This box holds a robotic mower's electronics and batteries to IP56, 10,000 a year; sizes are mm from the ground under the front axle (x across, y rearward, z up). A lid closes it at z 248 on 4 mm foam cord (screws x ±110, y 125/235/340/440/550/660; x ±55, y 51/717), and M6 bolts hold a frame under z 200 (x ±72, y 77/133) and an axle under z 147 (x ±40/±71, y 605/655), with a guard at x ±87.5, y 682/696. It also takes a 250 N actuator (y 222, seat z 213, screws ±22), boards at z 214 (180×190 at y 388; six 72×56 at x ±57, y 99/160/221), two 78×175×73 packs (x ±41, y 539–714, z 158) with connectors at z 178, a hatch at y 716 (x ±91, z 162/222), 18 mm sockets (x ±55, y 271; x ±80, y 519), and side panels at x ±111 (y/z 170/216, 320/216, 460/216, 520/170), lifted with 140 N each.

The box must be light, watertight and full of fixing points, which suits injection moulding in glass-filled polypropylene with 3 mm walls. The floor steps down at y 497, so the packs lie low while the boards sit higher, in front of them.

A 2.7 mm deep groove squeezes the 4 mm cord by a third. The sixteen lid screws stand in lugs outside it, at most 110 mm apart along the sides, so their holes can't leak inward.

Plastic creeps under bolt preload. The twelve bolt holes are therefore 9.3 mm wide, to take steel sleeves, and have a recess for an O-ring. The actuator stands on a 10 mm collar between floor ribs 7 mm high, which stiffen the floor around it.

Thin ribs carry and separate the packs, so they slide in on narrow rails. Everything draws vertically, except the hatch mouth and the side bosses, which need three slides.

The model, in CadQuery:

```python
"""Tub."""

import math
import cadquery as cq


def both(points):
    """Each point and its mirror image across the middle."""
    return [(s * p[0], *p[1:]) for p in points for s in (1, -1)]


WHEELBASE = 630
WALL, THIN, DRAFT = 3, 2.5, 1
BIG_PILOT = 3.3
BIG_BOSS = 8.4
SMALL_PILOT = 2.3
SMALL_BOSS = 6.2
SIDE_SEAT = 111
SIDE_SCREWS = [(170, 216), (320, 216), (460, 216), (520, 170)]  # y, z
FRAME_BOLTS = [(72, 77), (72, 133)]
LIMITER_HOLE = 9.3
LIMITER_GROOVE = (13.2, 1.15)
TUB_X, TUB_Y, TUB_RIM, TUB_FLOOR, WELL_FLOOR, WELL_Y = 99, (62, 706), 248, 200, 147, 497
LID_SCREWS = [*((110, y) for y in (125, 235, 340, 440, 550, 660)), (55, 51), (55, 717)]
CORD_GROOVE = 2.7
HYBRID_RING, PORT_BARREL = 16, 2  # the thread of a plug's ring; a socket's barrel is so much thicker
FLOOR_PORTS = both([(55, 271, TUB_FLOOR), (80, 519, WELL_FLOOR)])
BATTERY, BATTERY_Z, BATTERY_X = (78, 175, 73), 158, 41
BATTERY_FRONT = 539
SOCKET_Z = 178
SOCKET_SCREWS = [(17, -11), (-17, -11)]
HATCH_Y = BATTERY_FRONT + BATTERY[1]
HATCH_SCREWS = [(91, 162), (91, 222)]
GASKET = 1.9
AXLE_BOLTS = [(x, y) for x in (40, 71) for y in (25, -25)]
TAIL_GUARD_SCREWS = [(87.5, 682), (87.5, 696)]
MAIN_BOARD_Y = 388
BOARD_Z = 214
MAIN_BOARD_SCREWS = [(x, y) for x in (84, -84) for y in (89, 0, -89)] + [(-16, 89)]
DRIVER_PLACES = both([(57, 99), (57, 160), (57, 221)])
DRIVER_SCREWS = [(28, 0), (-28, 0)]
LIFT_Y = 222
LIFT_SCREWS = [(0, 22), (0, -22)]
LIFT_SEAL_GROOVE = (31.8, 2.3)

ALONG_X = "YZ"  # sketch in y, z; heights are x
ALONG_Y = "XZ"  # sketch in x, z; heights are -y


def rect(x0, x1, y0, y1, r=0):
    """Sketch of a rectangle with round corners."""
    sketch = cq.Sketch().push([((x0 + x1) / 2, (y0 + y1) / 2)]).rect(x1 - x0, y1 - y0).reset()
    if r:
        sketch = sketch.vertices().fillet(r)
    return cq.Workplane("XY").placeSketch(sketch)


def prism(sketch, z0, z1, draft=0, on="XY"):
    """The sketch at height z0 of a plane, extruded to z1; it narrows on the way by the draft."""
    solid = sketch.extrude(abs(z1 - z0), taper=draft)
    if z1 < z0:
        solid = solid.mirror("XY")
    seat = cq.Workplane(on).workplane(offset=z0).plane
    return cq.Workplane(obj=solid.val().moved(cq.Location(seat)))


def pins(d, places, z0, z1, draft=0, on="XY"):
    """Cylinders, or cones that have the diameter d at z0 and narrow toward z1."""
    high = abs(z1 - z0)
    seat = cq.Vector(0, 0, z0), cq.Vector(0, 0, z1 - z0)
    if draft:
        tip = d / 2 - high * math.tan(math.radians(draft))
        solid = cq.Solid.makeCone(d / 2, tip, high, *seat)
    else:
        solid = cq.Solid.makeCylinder(d / 2, high, *seat)
    return cq.Workplane(on).pushPoints(places).eachpoint(lambda loc: solid.moved(loc), True)


def boss_root(d, high):
    return d + 2 * high * math.tan(math.radians(DRAFT))


def bosses(body, places, root, tip, floor, big=True):
    """Screw bosses from root to tip, with their pilot holes cored to floor."""
    d, pilot = (BIG_BOSS, BIG_PILOT) if big else (SMALL_BOSS, SMALL_PILOT)
    body = body.union(pins(boss_root(d, tip - root), places, root, tip, DRAFT))
    return body.cut(pins(pilot, places, floor, tip))


def rib(a, b, root, tip, t=2):
    """A rib from a to b, along x or y, t thick at its root."""
    (x0, x1), (y0, y1) = sorted((a[0], b[0])), sorted((a[1], b[1]))
    x, y = (t / 2, 0) if x0 == x1 else (0, t / 2)
    return prism(rect(x0 - x, x1 + x, y0 - y, y1 + y), root, tip, 0.6)


def tub_plan(grow):
    return rect(-TUB_X - grow, TUB_X + grow, TUB_Y[0] - grow, TUB_Y[1] + grow, 10 + grow)


def lid_lugs(d, z0, z1):
    """Lugs for the lid's screws, spreading into the rim."""
    base, lean = -5.5, math.radians(35)
    dx, dy = d / 2 * math.cos(lean), d / 2 * math.sin(lean)
    foot = dx + (dy - base) * math.tan(lean)
    sketch = (
        cq.Workplane("XY")
        .moveTo(dx, dy)
        .threePointArc((0, d / 2), (-dx, dy))
        .lineTo(-foot, base)
        .lineTo(foot, base)
        .close()
    )
    lug = prism(sketch, z0, z1, DRAFT).val()
    places = [(x, y, -math.copysign(90, x)) for x, y in both(LID_SCREWS[:-2])]
    places += [(x, y, turn) for at, turn in zip(LID_SCREWS[-2:], (180, 0)) for x, y in both([at])]
    return cq.Workplane("XY").newObject(
        [lug.moved(cq.Location((x, y, 0), (0, 0, 1), turn)) for x, y, turn in places]
    )


def step(g):
    return (
        cq.Workplane(ALONG_X)
        .polyline([(0, 100), (WELL_Y + g + 2, 100), (WELL_Y + g, TUB_FLOOR + g), (0, TUB_FLOOR + g)])
        .close()
        .extrude(150, both=True)
    )


def mouth(g):
    return rect(-bay - 0.5 - g, bay + 0.5 + g, BATTERY_Z - 0.5 - g, BATTERY_Z + BATTERY[2] + 0.5 + g, 2 + g)


axle_bolts = [(x, WHEELBASE + y) for x, y in both(AXLE_BOLTS)]
main_board_screws = [(x, MAIN_BOARD_Y + y) for x, y in MAIN_BOARD_SCREWS]
driver_screws = [(x + a, y + b) for x, y in DRIVER_PLACES for a, b in DRIVER_SCREWS]
socket_screws = [(s * BATTERY_X + x, BATTERY_FRONT + y) for s in (1, -1) for x, y in SOCKET_SCREWS]
lift_screws = [(x, LIFT_Y + y) for x, y in LIFT_SCREWS]

floor, well, groove = TUB_FLOOR + WALL, WELL_FLOOR + WALL, TUB_RIM - 3
bay = BATTERY_X + BATTERY[0] / 2

# shell and rim
tub = prism(tub_plan(0), TUB_RIM, WELL_FLOOR, DRAFT).cut(step(0))
tub = tub.union(prism(tub_plan(7), TUB_RIM, groove - WALL, DRAFT))
tub = tub.union(prism(tub_plan(6.8), groove - WALL, groove - WALL - 0.7, 85))
tub = tub.union(lid_lugs(BIG_BOSS + 1.4, TUB_RIM, groove - WALL + 0.1))
tub = tub.union(pins(BIG_BOSS + 0.6, both(LID_SCREWS[:-1]), groove - WALL + 0.1, TUB_RIM - 10, DRAFT))
webs = [((math.copysign(TUB_X - 1.5, x), y), (x, y)) for x, y in both(LID_SCREWS[:-2])]
webs += [((x, TUB_Y[0] + 1.5), (x, y)) for x, y in both(LID_SCREWS[-2:-1])]
for a, b in webs:
    tub = tub.union(rib(a, b, groove - WALL + 0.1, TUB_RIM - 9.5, THIN))
tub = tub.cut(prism(tub_plan(-WALL), TUB_RIM, well, DRAFT).cut(step(WALL)))
tub = tub.cut(
    prism(tub_plan(4.7), TUB_RIM, TUB_RIM - CORD_GROOVE, 2).cut(prism(tub_plan(-0.7), groove, TUB_RIM, 2))
)
tub = tub.cut(pins(BIG_PILOT, both(LID_SCREWS), TUB_RIM - 10, TUB_RIM))

# screw bosses
tub = bosses(tub, main_board_screws + driver_screws, floor, BOARD_Z, floor, big=False)
tub = bosses(tub, lift_screws, floor, floor + 10, floor - 0.8)
tub = tub.union(pins(boss_root(BIG_BOSS, 10), both(TAIL_GUARD_SCREWS), well, well + 10, DRAFT))
tub = tub.cut(pins(BIG_PILOT, both(TAIL_GUARD_SCREWS), WELL_FLOOR, well + 7.8))

# lift seal
lift = [(0, LIFT_Y)]
tub = tub.union(pins(LIFT_SEAL_GROOVE[0] + 4, lift, floor, floor + 10, DRAFT))
tub = tub.cut(pins(24.3, lift, floor + 10, TUB_FLOOR, -0.6))
tub = tub.cut(pins(30, lift, TUB_FLOOR, floor + 5, DRAFT))
tub = tub.cut(pins(LIFT_SEAL_GROOVE[0], lift, floor + 10 - LIFT_SEAL_GROOVE[1], floor + 10))

# ribs and battery bay
for y in (146, 190, 255, 340, 430):
    tub = tub.union(rib((-95.8, y), (95.8, y), floor, floor + 7))
front = BATTERY_FRONT
tub = bosses(tub, socket_screws, well, SOCKET_Z, SOCKET_Z - 9, big=False)
for x in (15, -15, 57, -57):  # the batteries' rails
    tub = tub.union(rib((x, front - 1), (x, TUB_Y[1] - 4), well, BATTERY_Z))
for x in (0, bay + 1.6, -bay - 1.6):
    tub = tub.union(rib((x, front - 1), (x, TUB_Y[1] - 4 if x == 0 else 672), well, BATTERY_Z + 12, 2.6))
tub = tub.union(rib((-95.7, front - 1.3), (95.7, front - 1.3), well, SOCKET_Z - 1, 2.6))

# holes in the floors
for places, z in ((both(FRAME_BOLTS), floor), (axle_bolts, well)):
    tub = tub.cut(pins(LIMITER_HOLE, places, z - WALL, z))
    tub = tub.cut(pins(LIMITER_GROOVE[0], places, z - LIMITER_GROOVE[1], z))
for x, y, z in FLOOR_PORTS:
    tub = tub.cut(pins(HYBRID_RING + PORT_BARREL + 0.2, [(x, y)], z, z + WALL))

# hatch
tub = tub.union(prism(mouth(3.2), -TUB_Y[1] + 2.5, -HATCH_Y, DRAFT, ALONG_Y))
tub = tub.union(
    pins(BIG_BOSS + 0.4, both(HATCH_SCREWS), -TUB_Y[1] + 2.8, -HATCH_Y - GASKET, DRAFT, ALONG_Y)
)  # they stop the hatch
tub = tub.cut(prism(mouth(0.2), -HATCH_Y, -TUB_Y[1] + 4.8, DRAFT, ALONG_Y))
tub = tub.cut(pins(BIG_PILOT, both(HATCH_SCREWS), -TUB_Y[1] + 1.5, -HATCH_Y - GASKET, 0, ALONG_Y))

# side screws
for s in (1, -1):
    tub = tub.union(pins(BIG_BOSS + 0.4, SIDE_SCREWS, s * (TUB_X - 2), s * SIDE_SEAT, DRAFT, ALONG_X))
    tub = tub.cut(pins(BIG_PILOT, SIDE_SCREWS, s * (TUB_X - 0.8), s * SIDE_SEAT, 0, ALONG_X))

result = tub
```
